The cabinet of a driverless stacker stands in front of its mast, and a wall on each side ties the two together. x runs forward and z up from the floor, in mm.

- Mast channel: front face at x 115, from z 78 to 1,380. At full lift, rollers push it with 12.4 kN rearward at z 1,355 and forward at z 925.
- Below: the wall is welded onto the mast foot, whose top is at z 78 and ends at x 140. In front of that, a castor's 125 mm wheel swings out under the wall, between x 177 and 337.
- Welded to the inner face: bulkhead at x 127 to 135; roof plate at z 1,349 to 1,357, up to x 290; drive shelf at z 285 to 300, forward from x 135.
- Battery and tray, 63 kg: M8 screws at (160, 725) and (305, 725). An M8 stop screw for the battery is held at (225, 800).
- Outside: 20 mm posts at (190, 299), (190, 704), (190, 1,212), (200, 1,340) and (280, 335); on the right also (200, 1,304).
- 12 mm hoses cross at (243, 540) on the left and (225, 385) on the right. Two 10 mm charging cables cross on the right too, at (262, 523) and (275, 507).
- 600 a year, left and right.

One flat plate can do all of this, so I laser-cut it from 8 mm S355 and bend nothing. Without bends or countersinks, the same blank serves left and right.

The rear edge is straight and follows the channel over its whole height, up to z 1,380. The upper roller pushes at 1,355, close to the channel's end, so the wall runs on past the roof and holds the channel right to its top. The push is rearward, away from the wall, so the weld between them is in tension there. From the roof's level the top edge slopes up to the channel's height.

The front edge stands at x 330 beside the tray, which leaves 20 mm of plate in front of the forward tray screw's hole. Above the tray it steps back to 290, where the roof ends.

A window of 130 × 295 mm lets either hose and the charging cables through and saves 2.4 kg. A second one above the tray saves another 1.7 kg. Both have 30 mm corner radii, because the wall carries changing load. The tray screws get 9 mm clearance holes, and the stop screw's hole is tapped M8 in the plate itself.

The model, in build123d:

```python
"""Side wall."""

import math
from build123d import *

LEG_TOP = 78
LEG_ROOT = 140
PLATE = 8  # most frame plates
MAST_X = 65
CHANNEL_W = 100
MAST_FRONT = MAST_X + CHANNEL_W / 2
OUTER_TOP = 1380
BULKHEAD_X = 127
BULKHEAD_FACE = BULKHEAD_X + PLATE
ROOF_Z, ROOF_FRONT = 1357, 290
TRAY_Z = 765
TRAY_X = (137, 335)
TRAY_SCREWS = [(x, 725) for x in (160, 305)]
BATTERY_STOP = (225, 800)
CLEAR = {3: 3.4, 4: 4.5, 5: 5.5, 6: 6.6, 8: 9, 10: 11, 12: 13.5, 16: 17.5}
FORE = (1, 0, 0)
LEFT = (0, 1, 0)
UP = (0, 0, 1)
CUT = Mode.SUBTRACT


def across(axis, at):
    """The plane square to an axis. Its sketch reads (y, z) for X, (x, z) for Y and (x, y) for Z."""
    return {"X": Plane.YZ.offset(at), "Y": Plane.XZ.offset(-at), "Z": Plane.XY.offset(at)}[axis]


def corner_arcs(points):
    """The way round corners (u, v) or (u, v, radius): one point for a sharp corner, three for a round one."""
    way = []
    for before, corner, after in zip([points[-1], *points], points, [*points[1:], points[0]]):
        p, r = Vector(*corner[:2]), corner[2] if len(corner) > 2 else 0
        if not r:
            way.append([p])
            continue
        a, b = (Vector(*before[:2]) - p).normalized(), (Vector(*after[:2]) - p).normalized()
        half = math.acos(a.dot(b)) / 2
        way.append([p + a * (r / math.tan(half)), p + (a + b).normalized() * (r / math.sin(half) - r), p + b * (r / math.tan(half))])
    return way


def outline(points, plane=Plane.XY):
    way = corner_arcs(points)
    with BuildSketch(plane) as sketch:
        with BuildLine():
            for here, ahead in zip(way, [*way[1:], way[0]]):
                if len(here) == 3:
                    ThreePointArc(*here)
                if (here[-1] - ahead[0]).length > 1e-6:
                    Line(here[-1], ahead[0])
        make_face()
    return sketch.sketch


def rectangle(u0, u1, v0, v1, r=0):
    return [(u0, v0, r), (u1, v0, r), (u1, v1, r), (u0, v1, r)]


def plate(axis, a, b, points, mode=Mode.ADD):
    """An outline extruded from a to b along an axis."""
    extrude(outline(points, across(axis, min(a, b))), abs(b - a), dir={"X": FORE, "Y": LEFT, "Z": UP}[axis], mode=mode)


def rods(axis, a, b, d, spots=((0, 0),), mode=Mode.ADD):
    with BuildSketch(across(axis, min(a, b))) as sketch:
        with Locations(*spots):
            Circle(d / 2)
    extrude(sketch.sketch, abs(b - a), dir={"X": FORE, "Y": LEFT, "Z": UP}[axis], mode=mode)


def holes(axis, a, b, d, spots=((0, 0),)):
    rods(axis, a, b, d, spots, CUT)


front = TRAY_X[1] - 5
with BuildPart() as wall:
    plate("Y", 0, PLATE, [(MAST_FRONT, LEG_TOP), (LEG_ROOT, LEG_TOP), (160, 190, 30), (front, 265, 20), (front, TRAY_Z + 15, 30),
                          (ROOF_FRONT, TRAY_Z + 95, 30), (ROOF_FRONT, ROOF_Z), (BULKHEAD_FACE + 40, ROOF_Z, 20),
                          (BULKHEAD_FACE + 6, OUTER_TOP), (MAST_FRONT, OUTER_TOP)])
    plate("Y", 0, PLATE, rectangle(160, 290, 365, 660, 30), CUT)  # hose and cable way
    plate("Y", 0, PLATE, rectangle(165, 250, 840, 1160, 30), CUT)
    holes("Y", 0, PLATE, CLEAR[8], TRAY_SCREWS)
    holes("Y", 0, PLATE, 8, [BATTERY_STOP])

result = wall.part
```
